One long side of a roller conveyor, 963 mm long, outer face 386 mm from the centre line. x is negative from the end stop, z counts from the underside.

In the upright face:
- ten roller axles, M8, z 116, x −76 and every 92 mm on
- two guide rods, M8, z 36, x −76, −352
- end stop, M6, x −21, z 38, 89
- chain idlers, M6, z 28, x −533, −631
- chain cover, M5, z 156, x −75, −500, −905

Underneath:
- legs, M6, y −364, x −26, −96, −816, −886
- a valve, M4, y −356, x −210, −246
- a drive box, welded on
- two strands of an endless 08B chain, 17 mm wide over its pins, dropping at y −355 up to 35 mm either side of x −582

A chain guard stands on the flange at y −343, welded on.

Cartons weigh 50 kg, two at a time. Make 150 a year.

Rollers want an upright face and legs want a level one, so the frame is an L: 166 mm high with a 50 mm flange turned inward. It is cut from 2.66 mm S235, bent once, welded to its neighbours and powder coated.

At worst both cartons ride along this side, with 980 N. In the middle of the 0.79 m between legs that is 980 × 0.79 / 4 = 194 N m, about 16 MPa in the upright face alone. The height comes from the cover's screws at z 156.

Axles, rods, stop and idlers get plain clearance holes. Legs, cover and valve screw into self-clinching nuts, since 2.66 mm is too thin for lasting threads; their holes are cut to the nuts' shanks. An 80 × 20 mm window in the flange lets both chain strands through. Four spare 5 mm holes complete the face.

CAD program (FreeCAD, mm):

```python
"""Near frame."""

import math

import FreeCAD as App
import Part
from FreeCAD import Vector

GAUGE = 2.66
CLEAR = {3: 3.4, 4: 4.5, 5: 5.5, 6: 6.6, 8: 9.0, 10: 11.0, 12: 13.5, 16: 17.5}
CLINCH = {4: (5.4, 7.9, 2), 5: (6.4, 8.7, 2), 6: (8.7, 11, 4)}  # self-clinching nuts: shank, body, height
CONVEYOR_L = 963
CONVEYOR_HALF = 386
NEAR_H = 166
FLANGE_W = 50
ROLLER_Z = 116
ROLLER_PITCH = 92
ROLLER_COUNT = 10
LAST_ROLLER = -76
ROLLERS = [LAST_ROLLER - k * ROLLER_PITCH for k in range(ROLLER_COUNT)]
CHAIN_Y = -355
CHAIN_T = 8.5
SPROCKET = 48.6
LEG_Y = 364
LEGS_X = (-61, -851)
LEG_BOLT = 35
DRIVE_X = -582
IDLER = 32.6
IDLER_Z = 28
COVER_SCREWS, COVER_SCREW_Z = (-905, -500, -75), 156
STOP_W = 36
ROD_Z = 36
RODS_X = (-352, -76)
PUSHER_VALVE = (-228, -356)
FRAME_HOLES = [(-933, 62), (-933, 76), (-784, 58), (-494, 58)]


def pierce_web(points, d, through=4):
    """Round cutters through the upright web, at (x, z) points."""
    return [Part.makeCylinder(d / 2, 2 * through, Vector(x, -CONVEYOR_HALF + through, z), Vector(0, -1, 0))
            for x, z in points]


def pierce_flange(points, d, through=4):
    """Round cutters through the bottom flange, at (x, y) points."""
    return [Part.makeCylinder(d / 2, 2 * through, Vector(x, y, -through)) for x, y in points]


def folded(y, t, radius, x0, x1):
    """Sheet bent into an L, with its outer faces on y and z = 0, from x0 to x1."""
    outer = radius + t
    yc, zc = y + outer, outer  # centre of the bend

    def at(py, pz):
        return Vector(x0, py, pz)

    def bend(r):
        return at(yc - r * math.sqrt(0.5), zc - r * math.sqrt(0.5))

    edges = [
        Part.LineSegment(at(y, NEAR_H), at(y, zc)),
        Part.Arc(at(y, zc), bend(outer), at(yc, 0)),
        Part.LineSegment(at(yc, 0), at(y + FLANGE_W, 0)),
        Part.LineSegment(at(y + FLANGE_W, 0), at(y + FLANGE_W, t)),
        Part.LineSegment(at(y + FLANGE_W, t), at(yc, t)),
        Part.Arc(at(yc, t), bend(radius), at(y + t, zc)),
        Part.LineSegment(at(y + t, zc), at(y + t, NEAR_H)),
        Part.LineSegment(at(y + t, NEAR_H), at(y, NEAR_H)),
    ]
    section = Part.Face(Part.Wire([e.toShape() for e in edges]))
    return section.extrude(Vector(x1 - x0, 0, 0))


def leg_points(side):
    return [(x + dx, side * LEG_Y) for x in LEGS_X for dx in (-LEG_BOLT, LEG_BOLT)]


def axle_points():
    return [(x, ROLLER_Z) for x in ROLLERS] + [(x, ROD_Z) for x in RODS_X]


def ear_points():
    return [(-STOP_W / 2 - 3, z) for z in (38, 89)]


def idler_points():
    return [(DRIVE_X + side * (SPROCKET + 2 * CHAIN_T + IDLER) / 2, IDLER_Z) for side in (-1, 1)]


def cover_points():
    return [(x, COVER_SCREW_Z) for x in COVER_SCREWS]


def valve_points():
    return [(PUSHER_VALVE[0] + x, PUSHER_VALVE[1]) for x in (-18, 18)]


frame = folded(-CONVEYOR_HALF, GAUGE, GAUGE, -CONVEYOR_L, 0)

# Chain opening in the flange
opening = Part.makeBox(80, 20, GAUGE + 2, Vector(DRIVE_X - 40, CHAIN_Y - 10, -1))
upright = [e for e in opening.Edges if e.BoundBox.XLength < 0.01 and e.BoundBox.YLength < 0.01]
opening = opening.makeFillet(2, upright)

cutters = [opening]
cutters += pierce_web(axle_points(), CLEAR[8])
cutters += pierce_web(ear_points(), CLEAR[6])
cutters += pierce_flange(leg_points(-1), CLINCH[6][0])
cutters += pierce_web(cover_points(), CLINCH[5][0])
cutters += pierce_flange(valve_points(), CLINCH[4][0])
cutters += pierce_web(idler_points(), CLEAR[6])
cutters += pierce_web(FRAME_HOLES, 5)

result = frame.cut(Part.makeCompound(cutters))
Part.show(result)
```
